Design the piece that closes the centre of a lathe chuck's face. Depths are from that face.
- It must keep chips and coolant out, yet let users of bar work pass 65 mm bar.
- Seat in the body: 112 mm across, 9 deep, with three M6 threads on 98 mm midway between the jaws, in 8.5 mm of steel.
- Behind the seat a sliding hub, bored 80 mm, moves its front end between 19 and 38 deep. Its bore must stay covered.
- A nut bored 75 mm comes forward to 49.2 deep.
- Three jaws at 120°, 40 mm wide, slide in the face; their clamping nuts come to 47.1 mm from the axis.
- Top jaws sweep 1.6 mm ahead of the face.
- It carries no working load.
- Quantity: 2,000 a year.

Bar users and chucking users want opposite things, so the face is a closed 5 mm web that bar users bore out to the 75 mm sleeve behind it. C45 cuts easily for that; it is turned from bar and blackened.

The sleeve is 79.6 mm outside, 0.2 a side clear of the hub, which leaves a 2.3 mm wall; I cut it in one chucking. Coarse chips can't pass that gap, but fine ones and a little coolant can. It ends 48 mm deep: the hub still overlaps it by 10 mm at full stroke, and the nut stays 1.2 mm away.

Three flats at 46.5 mm from the axis clear the clamping nuts by 0.6 mm. Nothing may stand proud under the sweeping top jaws, so the rim is flush and the M6 heads sink 6.5 mm, with 2.5 mm of steel under them.

CAD program (FreeCAD, mm):

```python
"""Cover."""

import FreeCAD as App
import Part
from FreeCAD import Vector
import math

JAW_ANGLES = (0, 120, 240)
GAP_ANGLES = (60, 180, 300)
EDGE = 0.5
CENTRE_D = 80
THROUGH_D = 75
COVER_D, COVER_FLAT, COVER_PLAY = 112, 46.5, 0.2
COVER_CIRCLE = 98
COVER_CBORE = 11
COVER_SINK = 6.5
COVER_T = 9
COVER_WEB = 5
COVER_L = 48
COVER_HOLE = 6.6
UP = Vector(0, 0, 1)
DOWN = Vector(0, 0, -1)


def on_circle(d, angles, z):
    """Places on a bolt circle."""
    return [Vector(d / 2 * math.cos(math.radians(a)), d / 2 * math.sin(math.radians(a)), z) for a in angles]


def turned(outline):
    """A piece turned about Z from (diameter, z) corners."""
    points = [Vector(d / 2, 0, z) for d, z in outline]
    face = Part.Face(Part.makePolygon(points + points[:1]))
    return face.revolve(Vector(0, 0, 0), UP, 360)


SLEEVE_D, COVER_RIM = CENTRE_D - 2 * COVER_PLAY, COVER_D - COVER_PLAY

rim = COVER_RIM
cover = turned([(0, 0), (0, -COVER_WEB), (THROUGH_D, -COVER_WEB), (THROUGH_D, -COVER_L), (SLEEVE_D - 2, -COVER_L),
                (SLEEVE_D, 1 - COVER_L), (SLEEVE_D, -COVER_T), (rim - 2 * EDGE, -COVER_T), (rim, EDGE - COVER_T),
                (rim, -EDGE), (rim - 2 * EDGE, 0)])

flat = Part.makeBox(COVER_D, COVER_D, COVER_T, Vector(COVER_FLAT, -COVER_D / 2, -COVER_T))
for a in JAW_ANGLES:
    cover = cover.cut(flat.rotated(Vector(0, 0, 0), UP, a))

for place in on_circle(COVER_CIRCLE, GAP_ANGLES, 0):
    cover = cover.cut(Part.makeCylinder(COVER_HOLE / 2, COVER_L, place, DOWN))
    cover = cover.cut(Part.makeCylinder(COVER_CBORE / 2, COVER_SINK, place, DOWN))

result = cover.removeSplitter()
Part.show(result)
```
